Top of a folding quadcopter's body; holds the arms down, open or folded. Datum: midplane x=0, y aft, z above ground, mm.
- Lower shell: joint at z=37.5 to y=-6, falling to z=15 at y=24; sockets 3.75 wide, 1 deep, at (±17,-36), screwed from below.
- Pivot posts, 6.4 wide (rear 6.3): (±27.5,-23), top z=48, screw web z=43.8; (±29.5,43), top 34.5, web 30.3.
- Arms, 9.2 wide, 8.8 high (rear 8): front open 24° forward of square, fold 107° back; rear open 30° aft, fold 113° forward. Hub tops z=46.5 and 33. Hub teeth reach 6.35 mm radius and must click at both ends, 220° round from the open arm.
- Battery: 37.4 wide, top z=30.2, through the tail at y=66; its tunnel, top z=31.4, held down at (±14,60.5).
- Accessory: well 19x22, floor z=46, at (0,-19.8), four-pole socket beneath; hatch 25.6x34 over it, with two hooks, 5 wide, that catch under the well's floor at x=±9.5.
- Nose window: fills the open nose from y=-67.4 at z=37.5, leaning back 16°, with 0.2 play inside the walls; this shell keeps it down on the lower shell's pins.
- Rotor reaction on an arm: 0.006 N m.
- 100,000 yearly.

The arms settle most of this shell. Each hinge gets a shoulder with a gate in its wall, and the gate's two edges are the arm's stops; a thickened cheek backs the edge that stops the open arm. Inside, a collar takes the post's tip and bears on the hub, and a boss within it takes the pivot's screw.

The click comes from a tongue moulded with the shell, 6.4 mm wide and 1.4 thick, with a groove for the hub's tooth. It bends 0.6 mm over some 9.3 mm as a tooth passes: 1.5 x 1.4 x 0.6 / 9.3² = 1.5% strain, which ABS can repeat. The groove is 0.15 mm shallow, so the tongue stays loaded and the arm doesn't rattle. The rear shoulders are deeper, so two webs shorten their tongues to match.

Walls are 1.2 mm, and everything inside draws downward with the core. The hatch lies on a sloping seat, with a nail notch on each side.

The part in build123d (millimetres):

```python
"""Upper shell."""

import math
from bisect import bisect
from collections import namedtuple
from functools import cache
from build123d import *

WALL = 1.2
RIB = 1.2
DRAFT = 1
FIT = 0.2  # running play between mouldings
NOSE_Y, TAIL_Y = -67.6, 66
NOSE_RAKE = 16
BELLY_Z = 11.5
SEAM_RAMP = (-6, 24)  # the seam falls from the front hinges' floor to the rear ones'
HULL = [  # y, half width, crown, upper bevel across and high, belly, lower bevel across and high
    (-70, 17.9, 41.2, 0.6, 0.6, 37.2, 0.5, 0.5),
    (-66, 18.8, 43.4, 0.9, 0.8, 35.4, 0.7, 0.9),
    (-58, 20.8, 47.0, 2.6, 2.2, 30.0, 3.0, 5.0),
    (-48, 22.8, 50.5, 4.3, 3.4, 22.5, 5.0, 12.0),
    (-40, 23.7, 52.3, 5.0, 3.8, 16.5, 5.5, 16.0),
    (-28, 23.9, 53.5, 5.0, 4.0, BELLY_Z, 5.0, 15.0),
    (-5, 23.9, 54.4, 5.0, 4.0, BELLY_Z, 3.0, 5.0),
    (20, 23.9, 54.7, 5.0, 4.0, BELLY_Z, 2.4, 2.4),
    (40, 23.5, 54.5, 5.0, 4.2, BELLY_Z, 2.4, 2.4),
    (50, 22.7, 53.8, 4.8, 5.0, BELLY_Z, 2.4, 2.4),
    (56, 22.1, 51.5, 4.8, 7.0, BELLY_Z, 2.4, 2.4),
    (61, 21.7, 46.5, 4.6, 7.0, BELLY_Z, 2.4, 2.4),
    (67, 21.4, 38.5, 3.0, 3.5, BELLY_Z, 2.4, 2.4),
]
HULL_STATIONS = 26
CAMBER = 0.5  # of the back, across
HATCH_Y, HATCH_W, HATCH_L, HATCH_R = -19.8, 25.6, 34, 3.5
HATCH_SEAT_Z, HATCH_SLOPE = 52.5, 2.7
WELL_W, WELL_L, WELL_Z = 19, 22, 46  # takes the accessory's foot
HOOK_W = 5
HOOK_Z = WELL_Z - RIB
NOTCH_R, NOTCH_W, NOTCH_L = 12, 1.2, 10  # the nail notches beside the hatch
NOTCH_Z, NOTCH_UNDER = HATCH_SEAT_Z - 1.3, 1.6  # they run in under its edge
Hinge = namedtuple("Hinge", "x y floor angle fold root back step knee top cheek tongue shoulder")
FRONT = Hinge(27.5, -23, 37.5, -24, 107, 8.8, 11.3, 11.2, 52.5, 50, 5.2, 10.9, [(19, -41.8), (33.3, -28.2), (33.3, -17.6), (19, -3.8)])
REAR = Hinge(29.5, 43, 15, 30, -113, 8, 9.6, 12.6, 56.3, 36.5, 5.8, 10.9, [(19, 24.2), (35.8, 34.4), (35.8, 49.2), (19, 62)])
SHOULDER_ROOF = 1.4
CHEEK_AT, CHEEK_L = -22.5, 9.5  # thickens the wall that stops the open arm
ARM_W = 9.2
PIVOT_D = 6.6
CAM_D = 11.2
CAM_H = 2.5
HUB_DROP = 3.5
WEB_DROP = 6.2
DETENT_AT, DETENT_DEPTH, DETENT_H, DETENT_FLANK = 220, 0.6, 2.2, 52  # degrees from the open arm
DETENT_PRELOAD = 0.15  # the tongue stays bent so far when the tooth is in its groove
TONGUE_R, TONGUE_W, TONGUE_T = CAM_D / 2 + 0.15, 6.4, 1.4
BOSS_D = 3.8
PILOT_D = 1.35
FRONT_SCREW = (17, -36)
SPIGOT = 1
PACK_W = 37.4
PACK_TOP = 30.2
TUNNEL_BACK = 63.5
TUNNEL_WALL = 1
ROOF_Z = PACK_TOP + FIT
UP = (Align.CENTER, Align.CENTER, Align.MIN)
CUT = Mode.SUBTRACT


def tan(degrees):
    return math.tan(math.radians(degrees))


def polar(r, degrees, about=(0, 0)):
    return about[0] + r * math.cos(math.radians(degrees)), about[1] + r * math.sin(math.radians(degrees))


def pair(*places):
    """Each place on the left side and on the right."""
    return [(side * p[0], *p[1:]) for p in places for side in (1, -1)]


def boss(places, d, z0, z1, mode=Mode.ADD, draft=0.5):
    """Round bosses or holes, d across at z0, that widen toward z1."""
    wide = d + 2 * abs(z1 - z0) * tan(draft)
    with Locations(*[(x, y, min(z0, z1)) for x, y in places]):
        if draft:
            Cone(*((d / 2, wide / 2) if z1 > z0 else (wide / 2, d / 2)), abs(z1 - z0), align=UP, mode=mode)
        else:
            Cylinder(d / 2, abs(z1 - z0), align=UP, mode=mode)


def draw(sketch, height, draft, mode):
    """Extrudes a level sketch up or down, narrowing by the draft."""
    way = Vector(0, 0, math.copysign(1, height))
    solids = extrude(sketch, abs(height), dir=way, mode=Mode.PRIVATE).solids()
    if draft:
        base = Plane(sketch.faces()[0].center(), z_dir=way)
        solids = [s.draft([f for f in s.faces() if abs(f.normal_at().Z) < 0.5], base, draft) for s in solids]
    add(solids, mode=mode)


def pad(places, w, l, z0, z1, mode=Mode.ADD, draft=0.5, r=0, turn=0):
    """Ribs, pads or pockets, w by l at z0, that widen toward z1."""
    more = abs(z1 - z0) * tan(draft)
    with BuildSketch(Plane.XY.offset(z1)) as outline:
        with Locations(*places):
            if r:
                RectangleRounded(w + 2 * more, l + 2 * more, r + more, rotation=turn)
            else:
                Rectangle(w + 2 * more, l + 2 * more, rotation=turn)
    draw(outline.sketch, z0 - z1, draft, mode)


def prism(corners, z0, z1, mode=Mode.ADD, draft=0.5):
    """A polygon at z0 that narrows toward z1."""
    with BuildSketch(Plane.XY.offset(z0)) as outline:
        Polygon(*corners, align=None)
    draw(outline.sketch, z1 - z0, draft, mode)


def across(corners, width, mode=Mode.ADD, x=0):
    """A side view (y, z), extruded evenly across."""
    with BuildSketch(Plane.YZ.offset(x)) as outline:
        Polygon(*corners, align=None)
    extrude(outline.sketch, width / 2, both=True, mode=mode)


def turned(corners, mode=Mode.ADD, at=(0, 0)):
    """A half section (r, z), revolved about an upright axis."""
    with BuildSketch(Plane((*at, 0), (1, 0, 0), (0, -1, 0))) as outline:
        Polygon(*corners, align=None)
    revolve(outline.sketch, Axis((*at, 0), (0, 0, 1)), mode=mode)


def slab(x0, x1, y0, y1, z0, z1, mode=Mode.ADD):
    with Locations(((x0 + x1) / 2, (y0 + y1) / 2, (z0 + z1) / 2)):
        Box(abs(x1 - x0), abs(y1 - y0), abs(z1 - z0), mode=mode)


def hull_row(y):
    """The sizes of HULL at y, on curves that never overshoot its rows."""
    k = min(max(bisect([r[0] for r in HULL], y) - 1, 0), len(HULL) - 2)
    rates = [[(v - u) / (b[0] - a[0]) for u, v in zip(a, b)] for a, b in zip(HULL, HULL[1:])]
    slopes = [rates[0], *([2 * p * q / (p + q) if p * q > 0 else 0 for p, q in zip(a, b)] for a, b in zip(rates, rates[1:])), rates[-1]]
    h = HULL[k + 1][0] - HULL[k][0]
    t = (y - HULL[k][0]) / h
    return [(1 + 2 * t) * (1 - t) ** 2 * a + t * (1 - t) ** 2 * h * p + t * t * (3 - 2 * t) * b + t * t * (t - 1) * h * q
            for a, b, p, q in zip(HULL[k], HULL[k + 1], slopes[k], slopes[k + 1])]


def seam_z(y):
    return FRONT.floor + (REAR.floor - FRONT.floor) * min(max((y - SEAM_RAMP[0]) / (SEAM_RAMP[1] - SEAM_RAMP[0]), 0), 1)


def hull_section(y, way, inset):
    """The upper (way 1) or lower (way -1) shell's section: drafted sides, rounded bevels, and the back or the belly."""
    row, ahead, behind = hull_row(y), hull_row(y - 0.5), hull_row(y + 0.5)
    steep = lambda k: math.hypot(1, behind[k] - ahead[k])
    crest, wide, high, camber = (2, 3, 4, CAMBER) if way > 0 else (5, 6, 7, 0)
    seam_half = row[1] + (FRONT.floor - seam_z(y)) * tan(DRAFT) - inset * steep(1)
    top = row[crest] - way * inset * steep(crest)
    bevel = math.degrees(math.atan2(row[wide], row[high]))
    wide, high = (max(row[k] - inset * (1 - tan(angle / 2)), 0.4) for k, angle in ((wide, 90 - bevel), (high, bevel)))
    side = lambda z: Vector(seam_half - way * (z - seam_z(y)) * tan(DRAFT), y, z)
    hem, chine = side(5 if way > 0 else 48), side(top - way * (camber + high))
    edge, peak = Vector(chine.X - wide, y, top - way * camber), Vector(0, y, top + way * camber * 0.85)
    blend = 0.38 * min(wide, high)
    toward = lambda a, b: a + (b - a).normalized() * blend
    runs = [[hem, toward(chine, hem)], [toward(chine, hem), chine, toward(chine, edge)], [toward(chine, edge), toward(edge, chine)],
            [toward(edge, chine), edge, toward(edge, peak)]]
    flip = lambda p: Vector(-p.X, p.Y, p.Z)
    runs += [[runs[-1][-1], peak, flip(runs[-1][-1])], *([flip(p) for p in run[::-1]] for run in runs[::-1]), [flip(hem), hem]]
    return Face(Wire([Edge.make_bezier(*run) for run in runs]))


@cache
def hull(way, inset=0):
    first, last = HULL[0][0], HULL[-1][0]
    sections = [hull_section(first + (last - first) * k / (HULL_STATIONS - 1), way, inset) for k in range(HULL_STATIONS)]
    with BuildPart() as body:
        loft(sections)
    return body.part


def seam():
    """The seam between the shells in side view, nose to tail."""
    return [(NOSE_Y, FRONT.floor), (SEAM_RAMP[0], FRONT.floor), (SEAM_RAMP[1], REAR.floor), (TAIL_Y, REAR.floor)]


def shoulder(hinge, z0, z1, inset=0, bevel=0):
    """A hinge's shoulder on both sides, drafted from z0 to z1."""
    with BuildPart() as block:
        with BuildSketch(Plane.XY.offset(z0)) as plan:
            Polygon(*hinge.shoulder, align=None)
            fillet(plan.vertices().group_by(Axis.X)[-1], 4)
            if inset:
                offset(amount=-inset, kind=Kind.INTERSECTION)
        draw(plan.sketch, z1 - z0, DRAFT, Mode.ADD)
        if bevel:
            chamfer(block.faces().sort_by(Axis.Z)[-1 if z1 > z0 else 0].edges().sort_by(Axis.X)[1:], bevel)
        mirror(about=Plane.YZ)
    return block.part


def about_hinge(hinge, along, aside, degrees):
    """A plan point near a left hinge; degrees count from the open arm, and aside with them, the way it folds."""
    way = math.copysign(1, hinge.fold)
    heading = hinge.angle + way * degrees
    return polar(aside, heading + way * 90, polar(along, heading, (hinge.x, hinge.y)))


def arm_gate(hinge):
    """The opening in which an arm swings; its two edges are the stops."""
    half, fold, reach = ARM_W / 2 + 0.03, abs(hinge.fold), 17
    corners = [(0, -half, 0), (reach, -half, 0), (reach, 0, fold / 2), (reach, half, fold), (0, half, fold)]
    with BuildPart() as gate:
        prism([about_hinge(hinge, *c) for c in corners], hinge.floor - 1, hinge.floor + hinge.root + 2 * FIT + 0.1, draft=DRAFT)
        mirror(about=Plane.YZ)
    return gate.part


def detent_tooth(less=0):
    """Out from the pivot and aside: a tooth on the arm's cam, or the shallower groove that it clicks into."""
    tip, high = TONGUE_R + DETENT_DEPTH - less, DETENT_DEPTH + 0.5
    return [(tip, -0.15), (tip, 0.15), (tip - high, 0.15 + high / tan(DETENT_FLANK)), (tip - high, -0.15 - high / tan(DETENT_FLANK))]


def pivot_r(height):
    """A pivot post's radius, so high over its floor."""
    return PIVOT_D / 2 - height * tan(0.5)


def hinge_fittings(hinge):
    """The collar that takes a pivot post's end, the boss for its screw, the cheek behind the arm's stop, and the detent tongue."""
    seat, roof, at = hinge.top - HUB_DROP, hinge.top - WALL / 2, (hinge.x, hinge.y)
    bore = pivot_r(seat - hinge.floor) + 0.05
    plan = lambda u0, u1, v0, v1, degrees: [about_hinge(hinge, u, v, degrees) for u, v in ((u0, v0), (u1, v0), (u1, v1), (u0, v1))]
    with BuildPart() as fittings:
        prism(plan(hinge.cheek, 10, -CHEEK_L, -1, CHEEK_AT), roof, hinge.floor + CAM_H + 4 * FIT)
        add(arm_gate(hinge), mode=CUT)
        pad([(hinge.x + 4.8, hinge.y)], 2.8, 5, seat + 0.3, roof)  # ties the collar to the shoulder's wall
        turned([(bore + 0.3, seat), (bore + 1.15, seat), (bore + 1.2, roof), (bore - 0.03, roof), (bore, seat + 0.3)], at=at)
        low = hinge.top - WEB_DROP
        turned([(0, low), (BOSS_D / 2 - 0.4, low), (BOSS_D / 2 - 0.1, low + 0.3), (BOSS_D / 2 - 0.05, roof), (0, roof)], at=at)
        pad([about_hinge(hinge, TONGUE_R + TONGUE_T / 2, 0, DETENT_AT)], TONGUE_T, TONGUE_W, hinge.floor + 2 * FIT, 60, turn=hinge.angle + math.copysign(DETENT_AT, hinge.fold))
        prism([about_hinge(hinge, u, v, DETENT_AT) for u, v in detent_tooth(DETENT_PRELOAD)], hinge.floor, hinge.floor + DETENT_H + 2 * FIT, CUT, 0)
        if hinge is REAR:  # two webs shorten the rear tongue to the front one's length
            for v in (-2.5, 2.5):
                prism(plan(4.35, TONGUE_R + 0.6, v - 0.65, v + 0.65, DETENT_AT), roof, hinge.floor + hinge.tongue + 0.3)
        mirror(about=Plane.YZ)
    return fittings.part


def hatch_plane(below=0):
    return Plane((0, HATCH_Y, HATCH_SEAT_Z - below), (1, 0, 0), (0, -tan(HATCH_SLOPE), 1))


def hatch_seat(more, below):
    """All that lies above the hatch's sloping seat, within its outline."""
    with BuildPart() as seat:
        pad([(0, HATCH_Y)], HATCH_W + 2 * more, HATCH_L + 2 * more, 48, 58, r=HATCH_R + more, draft=0)
        split(bisect_by=hatch_plane(below))
    return seat.part


def pack_mouth():
    with BuildPart() as mouth:
        pad([(0, TAIL_Y)], PACK_W + 2 * FIT, 5, ROOF_Z, REAR.floor - 1)
    return mouth.part


@cache
def make_upper_shell():
    with BuildPart() as fittings:
        add(hatch_seat(WALL, WALL))
        pad([(0, HATCH_Y)], WELL_W + 2 * RIB, WELL_L + 2 * RIB, WELL_Z - RIB, HATCH_SEAT_Z, draft=DRAFT, r=2 + RIB)
        boss(pair(FRONT_SCREW), BOSS_D, FRONT.floor - 0.5, 60, draft=0.6)
        pad(pair((HATCH_W / 2 - 0.2, HATCH_Y)), NOTCH_UNDER + NOTCH_W + 2 * RIB, NOTCH_L + 2 * RIB, NOTCH_Z - RIB, 58)
        pad(pair((14, TUNNEL_BACK - 3)), RIB, 10, ROOF_Z + TUNNEL_WALL + 0.1, 55)  # hold the tunnel down
        add([hinge_fittings(FRONT), hinge_fittings(REAR)])
    with BuildPart() as room:
        add(hull(1, WALL))
        across([(NOSE_Y - 5, 0), (TAIL_Y - WALL + 15 * tan(DRAFT), 0), (TAIL_Y - WALL - 45 * tan(DRAFT), 60), (NOSE_Y - 5, 60)], 80, Mode.INTERSECT)
        add([shoulder(hinge, hinge.floor - 1, hinge.top - SHOULDER_ROOF, WALL) for hinge in (FRONT, REAR)])
        add([arm_gate(FRONT), arm_gate(REAR), pack_mouth()])
        add(fittings.part, mode=CUT)
    with BuildPart() as recesses:
        add(hatch_seat(0.15, 0))
        with BuildPart():  # nail notches
            boss([(HATCH_W / 2 + NOTCH_W - NOTCH_R, HATCH_Y)], 2 * NOTCH_R, NOTCH_Z, 58, draft=0)
            slab(HATCH_W / 2 - NOTCH_UNDER, HATCH_W, HATCH_Y - NOTCH_L / 2, HATCH_Y + NOTCH_L / 2, NOTCH_Z, 58, Mode.INTERSECT)
            mirror(about=Plane.YZ)
        pad([(0, HATCH_Y)], WELL_W, WELL_L, WELL_Z, HATCH_SEAT_Z + 3, draft=DRAFT, r=2)
        pad([(0, HATCH_Y)], 11.5, 3.8, WELL_Z - 2, WELL_Z + 1, draft=0)  # for the accessory's socket
        pad(pair((WELL_W / 2 - 1.1, HATCH_Y)), 2.2, HOOK_W + 1, HOOK_Z - 1, WELL_Z + 1, draft=0)  # for the hatch's hooks
        boss(pair(FRONT_SCREW), PILOT_D, FRONT.floor + 6, FRONT.floor - 2, draft=0)
        for hinge in (FRONT, REAR):
            boss(pair((hinge.x, hinge.y)), PILOT_D, hinge.top - 1, hinge.top - WEB_DROP - 1, draft=0)
    with BuildPart() as shell:
        add(hull(1))
        add([shoulder(hinge, hinge.floor - 1, hinge.top, bevel=0.7) for hinge in (FRONT, REAR)])
        across([*seam(), (TAIL_Y - 45 * tan(DRAFT), 60), (NOSE_Y + (60 - FRONT.floor) * tan(NOSE_RAKE), 60)], 80, Mode.INTERSECT)
        add(room.part, mode=CUT)
        for at in pair(FRONT_SCREW):  # spigots into the lower shell's sockets
            r, tip = BOSS_D / 2 - 0.1, FRONT.floor - SPIGOT
            turned([(0, tip), (r - 0.3, tip), (r, tip + 0.3), (r, FRONT.floor + 1), (0, FRONT.floor + 1)], at=at)
        add(recesses.part, mode=CUT)
    return shell.part


result = make_upper_shell()
```
